Two cords hold a floating pond machine in place, and each is tied to a stake in the bank. Design the stake; at two a machine we need 24,000 a year.

- The cord is 3 mm polyester, knotted by the owner through or round the stake's upper end. Take that point as the datum.
- The pull is light: allow 20 N sideways for wind, the machine's own jet and a tug on the cord. Assume that loose soil lets the stake bend as if held 50 mm below the cord.
- The owner pushes it into garden soil by hand, without a hammer.
- It stays outdoors in wet ground all season, and children play near ponds, so no sharp metal.

Wet soil and bare hands point to plastic. PP doesn't rot or rust, and at 24,000 a year it is injection moulded. Sun makes plain PP brittle within a season or two, and the head stays in the light, so the stake needs a black grade with UV stabiliser.

The blade is 16 mm wide and 3.5 mm thick, and reaches 170 mm below the cord's hole. Its last 45 mm tapers to a 2 mm tip, so that it goes in by hand. The head is 30 mm wide, for the palm, with a 7 mm hole that a 3 mm cord passes easily.

The flat blade alone would bend. A rib down its middle, about 2 mm thick and 8 mm high, raises the section's stiffness about ten times, from 57 to 570 mm⁴. At 20 N x 50 mm = 1,000 N mm the rib's edge sees 1,000 / 67 mm³ = 15 MPa, which PP stands. The rib slopes away before the tip.

Everything stands on one face, so the stake lies in one half of the mould against a flat plate.

The part in CadQuery (millimetres):

```python
"""Ground stake, lying on its flat face: the cord's hole is at the origin, and x runs down the stake to its tip."""

import math
import cadquery as cq

DRAFT = 0.6                     # what rib() takes unless told; this stake has 1 degree throughout
EYELET_HOLE = 7
STAKE_L, STAKE_W, STAKE_T, STAKE_HEAD, STAKE_RIB = 170, 16, 3.5, 30, 8


def tan(degrees):
    return math.tan(math.radians(degrees))


def profile(points, plane="XZ"):
    """A closed outline of straight lines."""
    return cq.Workplane(plane).polyline(points).close()


def rib(x0, x1, y0, y1, root, tip, draft=DRAFT):
    """An upright block of these sizes at its tip, which grows by its draft toward its root."""
    grow = 2 * abs(tip - root) * tan(draft)
    return (
        cq.Workplane("XY", origin=((x0 + x1) / 2, (y0 + y1) / 2, root))
        .rect(abs(x1 - x0) + grow, abs(y1 - y0) + grow)
        .workplane(offset=tip - root)
        .rect(abs(x1 - x0), abs(y1 - y0))
        .loft(ruled=True)
    )


blade = profile(
    [(0, -STAKE_W / 2), (STAKE_L - 45, -STAKE_W / 2), (STAKE_L, -1), (STAKE_L, 1), (STAKE_L - 45, STAKE_W / 2), (0, STAKE_W / 2)],
    "XY",
).extrude(STAKE_T, taper=1)
head = (
    cq.Workplane("XY")
    .placeSketch(cq.Sketch().rect(STAKE_HEAD - 8, STAKE_HEAD).vertices().fillet(5))
    .extrude(STAKE_T, taper=1)
)
eyelet = cq.Workplane("XY").circle(EYELET_HOLE / 2).extrude(STAKE_T, taper=-1)

spine = rib(EYELET_HOLE, STAKE_L - 10, -1, 1, 1, STAKE_T + STAKE_RIB, 1).cut(
    profile([(STAKE_L - 55, STAKE_T + STAKE_RIB), (STAKE_L - 9, STAKE_T - 0.5), (STAKE_L, STAKE_T + STAKE_RIB)]).extrude(5, both=True)
)

result = blade.union(head).cut(eyelet).union(spine)
```
